Design the casing of a slurry pump: 60 m³/h with 38 mm solids, 2.5 bar, used 30 m under water.

Heights are from the wear plate that closes it below, on the shaft's axis, whose top leans 45° to the rear. The impeller is 190 mm across and reaches 58 mm. A seal plate closes an oil chamber from below: it seats at 68 mm on a 136 mm register with six M6 on a 150 mm circle. A 42 × 55 × 7 lip seal ends at 98 mm. Two 35 × 72 × 17 bearings start at 100 mm and carry 2.5 kN of thrust. The motor sits at 150 mm: 80 mm spigot, four M8 on a 103 mm circle. The delivery adaptor, 84 mm across and 25 mm deep, enters from above at 177 mm, centred 178 mm left and 110 mm in front; set screws hold it. Plates stand 192 mm to the right and 252 mm to the left. Thirty a year.

The curved waterway and the oil chamber suit sand-cast iron over cores; a wooden pattern is enough for 30 a year.

The volute grows in three arcs, from 127 to 157 mm outside radius, round the 95 mm impeller. It then runs into a bend of 72 mm bore, where 60 m³/h flows at 4.1 m/s and a 38 mm stone has room. The volute's walls are 14.5 mm, the bend's 13 mm and the roof 12 mm, far more than 2.5 bar needs, so there is iron to wear away. Faces have 1.5° of draft.

The rim widens inward to 22 mm. This makes room for an O-ring inside the nine M8 screws, which keeps the slurry from their holes.

The oil chamber is open below, so its core can be drawn and the cavity cleaned; the seal plate closes it. A 2 mm shoulder under the bearings backs the lip seal against the water. The four joint faces and their bores are milled.

The model, in CadQuery:

```python
"""Pump casing."""

from math import acos, cos, degrees, radians, sin, tan
import cadquery as cq

VOLUTE_R, VOLUTE_STEP, VOLUTE_H, VOLUTE_WALL, VOLUTE_ROOF, VOLUTE_NOSE, DRAFT = 127, 15, 104, 15, 12, (115, 54), 1.5
VOLUTE_FRONT = VOLUTE_R + 2.5 * VOLUTE_STEP
RIM_W = 22
RIM_H = 6
RIM_FLARE = 25
RIM_GROOVE = 16
JOINT_GROOVE = (5, 3.1)
OUTLET, OUTLET_TOP, ELBOW_R, ELBOW_D, ELBOW_BORE, OUTLET_D = (178, -110), 177, 104, 98, 72, 108
OUTLET_SEAT, OUTLET_DEPTH, GRUB_DEPTH, GRUB_ANGLES = 84, 26, 8, (0, 100, 200)  # an adaptor under set screws in place of a pipe thread in the casing
NECK_W, NECK_TOP, NECK_CLOCK = 94, 150, -20
MOTOR_SPIGOT = 80
MOTOR_SPIGOT_H = 7
MOTOR_PCD = 103
O_RING_SEAT = (85.4, 1.55)
PUMP_BEARING = (35, 72, 17)
PUMP_SEAT = 100
OIL_SEAL, OIL_R, OIL_WALL, OIL_PLUG_R = (42, 55, 7), 65, 17, 59  # a chamber of 0.15 L between the mechanical seal and a lip seal; it takes 0.12 L of oil, and air for the oil to swell into
OIL_SEAL_STOP, OIL_SEAL_BOSS = (51, 2), 68  # bore and thickness of the shoulder behind the lip seal, which takes 445 N at 30 m and clears the bearing's inner ring
OIL_SEAL_Z = PUMP_SEAT - OIL_SEAL_STOP[1]
OIL_SEAL_MOUTH = OIL_SEAL_Z - OIL_SEAL[2] - 1
SEAL_PLATE_T = 8
SEAL_REGISTER = 136
SEAL_SPIGOT_H = 9
SEAL_PLATE_PCD = 150
PUMP_SHAFT_TOP = NECK_TOP - MOTOR_SPIGOT_H - 0.5
IMPELLER_BACK = 58
BACK_GAP = 2
OIL_LOW = IMPELLER_BACK + BACK_GAP + SEAL_PLATE_T


def polar(r, angle, centre=(0, 0)):
    return centre[0] + r * cos(radians(angle)), centre[1] + r * sin(radians(angle))


def ring(d, count, start=0):
    return [polar(d / 2, start + 360 * k / count) for k in range(count)]


def half_section(*points):
    """A sketch of (radius, height) points, to revolve about z."""
    return cq.Workplane("XZ").polyline(points).close()


def disc(d, z=0, at=((0, 0),)):
    return cq.Workplane("XY", origin=(0, 0, z)).pushPoints(at).circle(d / 2)


VOLUTE_ARCS = [((-VOLUTE_STEP / 2, VOLUTE_STEP / 2), VOLUTE_R, 0), ((-VOLUTE_STEP / 2, -VOLUTE_STEP / 2), VOLUTE_R + VOLUTE_STEP, 90), ((VOLUTE_STEP / 2, -VOLUTE_STEP / 2), VOLUTE_R + 2 * VOLUTE_STEP, 180)]
NOSE_AT = (VOLUTE_NOSE[0], VOLUTE_NOSE[1] - VOLUTE_FRONT)
CASING_SCREWS = [*[polar(r - VOLUTE_WALL / 2, a + k, c) for c, r, a in VOLUTE_ARCS for k in (0, 45)], (VOLUTE_STEP / 2, VOLUTE_WALL / 2 - VOLUTE_FRONT),
                 *[polar(VOLUTE_NOSE[1] - VOLUTE_WALL / 2, a, NOSE_AT) for a in (-90, 10)]]
VENTS = ring(188, 4, 25)  # plugged air vents in the roof, which also take the fixture's screws
MOTOR_SCREWS = ring(MOTOR_PCD, 4, 45 + NECK_CLOCK)
OIL_PLUGS = ring(2 * OIL_PLUG_R, 2, 90 + NECK_CLOCK)  # drain behind, fill in front
SEAL_PLATE_SCREWS = ring(SEAL_PLATE_PCD, 6, 30)


def volute(inset=0, z=0):
    """Three growing arcs from the tongue, then a straight run to the nose under the outlet."""
    x, nose, crook = VOLUTE_R - VOLUTE_STEP / 2, VOLUTE_NOSE[1], 12
    angle = degrees(acos((x + crook - NOSE_AT[0]) / (nose + crook)))
    centre = polar(nose + crook, angle, NOSE_AT)
    outline = cq.Workplane("XY", origin=(0, 0, z)).moveTo(x - inset, VOLUTE_STEP / 2)
    for c, r, a in VOLUTE_ARCS:
        outline = outline.threePointArc(polar(r - inset, a + 45, c), polar(r - inset, a + 90, c))
    return (
        outline.lineTo(NOSE_AT[0], inset - VOLUTE_FRONT)
        .threePointArc(polar(nose - inset, (angle - 90) / 2, NOSE_AT), polar(nose - inset, angle, NOSE_AT))
        .threePointArc(polar(crook + inset, 180 + angle / 2, centre), polar(crook + inset, 180, centre))
        .close()
    )


ELBOW_TOP = VOLUTE_H / 2 + ELBOW_R


def elbow(d):
    return disc(d, ELBOW_TOP, [OUTLET]).revolve(90, (OUTLET[0] - ELBOW_R, 0, 0), (OUTLET[0] - ELBOW_R, 1, 0))


def casing_skin():
    """The casting's outside."""
    skin = volute().extrude(VOLUTE_H, taper=DRAFT).faces(">Z").edges().fillet(5)
    neck = (
        cq.Workplane("XY", origin=(0, 0, VOLUTE_H))
        .placeSketch(cq.Sketch().rect(NECK_W + 2, NECK_W + 2, NECK_CLOCK).vertices().fillet(14))
        .extrude(NECK_TOP - VOLUTE_H, taper=DRAFT)
    )
    skin = skin.union(neck)
    skin = skin.edges(cq.selectors.BoxSelector((-70, -70, VOLUTE_H - 0.1), (70, 70, VOLUTE_H + 0.1))).fillet(4)
    skin = skin.union(elbow(ELBOW_D))
    # the seam where the elbow leaves the volute
    skin = skin.faces("%TORUS").faces(">X").edges().filter(lambda e: e.geomType() != "CIRCLE").fillet(4)
    flange = half_section((0, OUTLET_TOP - 38), (ELBOW_D / 2 - 6, OUTLET_TOP - 38), (OUTLET_D / 2, OUTLET_TOP - 24), (OUTLET_D / 2, OUTLET_TOP), (0, OUTLET_TOP)).revolve()
    return skin.union(flange.translate((*OUTLET, 0)))


def casing_room():
    """The waterway, from the wear plate to the outlet. The rim is widened inward for its O-ring; the oil chamber's wall and the lip seal's boss hang from the roof."""
    roof, knee, r = VOLUTE_H - VOLUTE_ROOF, RIM_H + (RIM_W - VOLUTE_WALL) / tan(radians(RIM_FLARE)), OIL_R + OIL_WALL
    boss = OIL_SEAL_BOSS / 2
    return (
        volute(VOLUTE_WALL, knee).extrude(roof - knee, taper=DRAFT)
        .faces(">Z").edges().fillet(6)
        .union(volute(VOLUTE_WALL, knee).extrude(RIM_H - knee, taper=RIM_FLARE))
        .union(volute(RIM_W, RIM_H).extrude(-RIM_H, taper=DRAFT))
        .cut(half_section((OIL_R - 3, roof), (OIL_R - 0.5, roof - 2.5), (OIL_R, OIL_LOW), (r, OIL_LOW), (r + 1, roof - 5), (r + 6, roof)).revolve())
        .cut(half_section((0, roof), (0, OIL_SEAL_MOUTH), (boss, OIL_SEAL_MOUTH), (boss + roof - OIL_SEAL_MOUTH, roof)).revolve())
        .union(elbow(ELBOW_BORE))
        .union(disc(ELBOW_BORE, ELBOW_TOP, [OUTLET]).extrude(OUTLET_TOP - ELBOW_TOP))
    )


def grub_plane(angle):
    return cq.Plane(origin=(*polar(OUTLET_D / 2, angle, OUTLET), OUTLET_TOP - GRUB_DEPTH), xDir=(0, 0, 1), normal=(*polar(1, angle), 0))


PLATE_BORE = (SEAL_REGISTER, OIL_LOW + SEAL_SPIGOT_H + 1, OIL_LOW)
OIL_SEAL_BORE = (OIL_SEAL[1], OIL_SEAL_Z, OIL_SEAL_MOUTH)
NECK_BORES = [(O_RING_SEAT[0], NECK_TOP, NECK_TOP - O_RING_SEAT[1]), (MOTOR_SPIGOT + 0.04, NECK_TOP, PUMP_SHAFT_TOP), (PUMP_BEARING[1], PUMP_SHAFT_TOP, PUMP_SEAT),
              (OIL_SEAL_STOP[0], PUMP_SEAT, OIL_SEAL_Z - 1)]
LEAD_IN, LEAD_INS = 1, [(SEAL_REGISTER, (0, 0), OIL_LOW, 1), (OIL_SEAL[1], (0, 0), OIL_SEAL_MOUTH, 1), (PUMP_BEARING[1], (0, 0), PUMP_SHAFT_TOP, -1), (OUTLET_SEAT, OUTLET, OUTLET_TOP, -1)]

casing = casing_skin().cut(casing_room())
# the O-ring's groove
casing = casing.cut(
    volute(RIM_GROOVE - JOINT_GROOVE[0] / 2).extrude(JOINT_GROOVE[1])
    .cut(volute(RIM_GROOVE + JOINT_GROOVE[0] / 2).extrude(JOINT_GROOVE[1]))
)
for d, top, bottom in [*NECK_BORES, PLATE_BORE, OIL_SEAL_BORE]:
    casing = casing.cut(disc(d, top).extrude(bottom - top))
casing = casing.cut(disc(OUTLET_SEAT, OUTLET_TOP, [OUTLET]).extrude(-OUTLET_DEPTH))
for d, at, z, way in LEAD_INS:
    casing = casing.cut(cq.Workplane(obj=cq.Solid.makeCone(d / 2 + LEAD_IN, d / 2, LEAD_IN, cq.Vector(*at, z), cq.Vector(0, 0, way))))
casing = (
    casing.cut(disc(8, NECK_TOP, MOTOR_SCREWS).extrude(-20))  # M8
    .cut(disc(8, at=CASING_SCREWS).extrude(21))  # M8
    .cut(disc(6, OIL_LOW, SEAL_PLATE_SCREWS).extrude(17))  # M6
    .cut(disc(8, VOLUTE_H, VENTS).extrude(-VOLUTE_ROOF - 1))  # M8
    .cut(disc(10, VOLUTE_H, OIL_PLUGS).extrude(-VOLUTE_ROOF - 1))  # M10 x 1
)
for a in GRUB_ANGLES:
    casing = casing.cut(cq.Workplane(grub_plane(a)).circle(4).extrude(-14))  # M8

result = casing
```
